A lathe tool holder hangs on its post by this nut, which sets the height of the cutting edge. We need 5,000 a year.

All sizes are from the axis of the fixed vertical M10 x 1 stud it runs on. The post's flat top begins 6.5 mm to one side, and the nut's underside must rest on at least 3 mm of it. Two 8 mm screws stand up beside the nut, their axes 17.1 mm away, and it must pass them. Above it lie a wave washer, 10.2 x 16 mm, and a lock nut tightened to 5 N m, about 2.5 kN.

Oily fingers turn it to set 0.1 mm, and the holder must return within 0.05 mm. The stud leaves 28.3 mm for the nut's height and its travel together, and 20 mm of that must remain as travel. Expect coolant and chips.

The underside is a height datum, so it must be square to the thread. Turning from bar cuts both in one chucking, and 11SMnPb30 suits the knurl, the thread and the quick cycle. It is blackened and kept oiled.

At 22 mm diameter, less a 0.6 mm chamfer, the flat reaches 10.4 mm from the axis and covers 3.9 mm of the post. The standing screws are cleared by 17.1 - 4 - 11 = 2.1 mm, which rules out a much larger nut.

A thickness of 5 mm leaves 23.3 mm of travel. Between the bore's 0.3 mm chamfers there is 4.4 mm of full thread. The lock nut's 2.5 kN shears it at about 2,500 / (π × 9 × 4.4 × 0.5) = 40 MPa, which is low for this steel.

A diamond knurl of 0.8 mm pitch and 0.3 mm depth gives oily fingers a grip. Setting 0.1 mm takes a turn of 36 degrees, nearly 7 mm at the rim.

CAD program (CadQuery, mm):

```python
"""Thumb nut."""

from math import pi, sqrt
import cadquery as cq

SINK = 0.3  # countersinks reach this far outside their threads
STUD_D = 10
THUMB_D = 22
THUMB_T = 5
THUMB_CHAMFER = 0.6
KNURL_PITCH = 0.8
KNURL_ANGLE = 30
KNURL_DEPTH = 0.3

nut = (
    cq.Workplane("XY")
    .circle(THUMB_D / 2)
    .extrude(THUMB_T)
    .edges("%CIRCLE")
    .chamfer(THUMB_CHAMFER)
    .faces(">Z")
    .workplane()
    .hole(STUD_D)
    .edges("%CIRCLE")
    .edges(cq.selectors.RadiusNthSelector(0))
    .chamfer(SINK)
)

# Diamond knurl: a right-hand and a left-hand set of vee grooves
teeth = round(pi * THUMB_D / KNURL_PITCH)
for hand in (1, -1):
    groove = (
        cq.Workplane("XY")
        .box(KNURL_DEPTH * sqrt(2), KNURL_DEPTH * sqrt(2), 2 * THUMB_T)
        .rotate((0, 0, 0), (0, 0, 1), 45)
        .rotate((0, 0, 0), (1, 0, 0), hand * KNURL_ANGLE)
        .translate((0, 0, THUMB_T / 2))
        .val()
    )
    grooves = (
        cq.Workplane("XY")
        .polarArray(THUMB_D / 2, 0, 360, teeth)
        .eachpoint(lambda loc: groove.moved(loc))
        .vals()
    )
    nut = cq.Workplane(obj=nut.val().cut(*grooves)).clean()

result = nut
```
